A switch cabinet's door needs an outside handle that a gloved hand can turn by 90 degrees, and that stays latched by itself. Depths are measured inward from the door's face. A bush of 10.3 mm bore runs from 0 to 21.5 mm. Directly behind it, at 22 mm, a latch tongue 3 mm thick with a slot 8.2 mm wide must turn with the handle, held by an M10 self-locking nut 11.4 mm high. A separate collar, 18 mm across and 2 mm thick, is welded to the handle just outside the door's face, and keeps it from sliding inward. An eye on the door, 123 mm below the spindle, is to be padlocked to one that is welded to the handle. Turning takes about 2 N m. Outdoors, down to -40 °C; 300 a year.

One rod can be spindle and grip at once, so nothing can work loose between them. I bend it from 10 mm mild steel, which fits the bush with 0.3 mm of play and takes the M10 thread directly.

The spindle runs 76 mm outward, then turns down with a 20 mm radius. That leaves 71 mm behind the grip for a thick glove. The grip hangs 137 mm down, past the padlock's eye at 123 mm, and its weight holds the latch shut. At that length 2 N m takes 15 N, and bends the rod to 2000 / 98 = 20 MPa.

Inside, the rod ends at 39 mm: the tongue and nut need 22 + 3 + 11.4 = 36.4 mm. From 22 mm on, two flats 8 mm apart are milled, so the tongue is driven positively and not by the nut's friction.

CAD program (FreeCAD, mm):

```python
"""Handle. Origin: on the spindle, in the door's face."""

import FreeCAD as App
import Part
from FreeCAD import Vector

SHEET = 2
CAB_FRONT = -520
DOOR_Y = -540
HANDLE_D = 10
HANDLE_OUT, HANDLE_IN, HANDLE_DROP, HANDLE_R = 76, 39, 137, 20
TONGUE_SEAT = CAB_FRONT + SHEET - DOOR_Y
TONGUE_FLATS = 8
SIDES = (1, -1)


def block(x0, x1, y0, y1, z0, z1):
    return Part.makeBox(abs(x1 - x0), abs(y1 - y0), abs(z1 - z0),
                        Vector(min(x0, x1), min(y0, y1), min(z0, z1)))


bend_y = HANDLE_R - HANDLE_OUT
circle = Part.makeCircle(HANDLE_D / 2, Vector(0, bend_y, 0), Vector(0, 1, 0))
section = Part.Face(Part.Wire([circle]))

spindle = section.extrude(Vector(0, HANDLE_IN - bend_y, 0))
bend = section.revolve(Vector(0, bend_y, -HANDLE_R), Vector(1, 0, 0), 90)
grip = Part.makeCylinder(HANDLE_D / 2, HANDLE_DROP - HANDLE_R,
                         Vector(0, -HANDLE_OUT, -HANDLE_DROP))
part = spindle.multiFuse([bend, grip]).removeSplitter()

for s in SIDES:  # flats for the tongue, on the M10 end
    part = part.cut(block(s * TONGUE_FLATS / 2, s * HANDLE_D, TONGUE_SEAT, HANDLE_IN, -HANDLE_D, HANDLE_D))

result = part.removeSplitter()
Part.show(result)
```
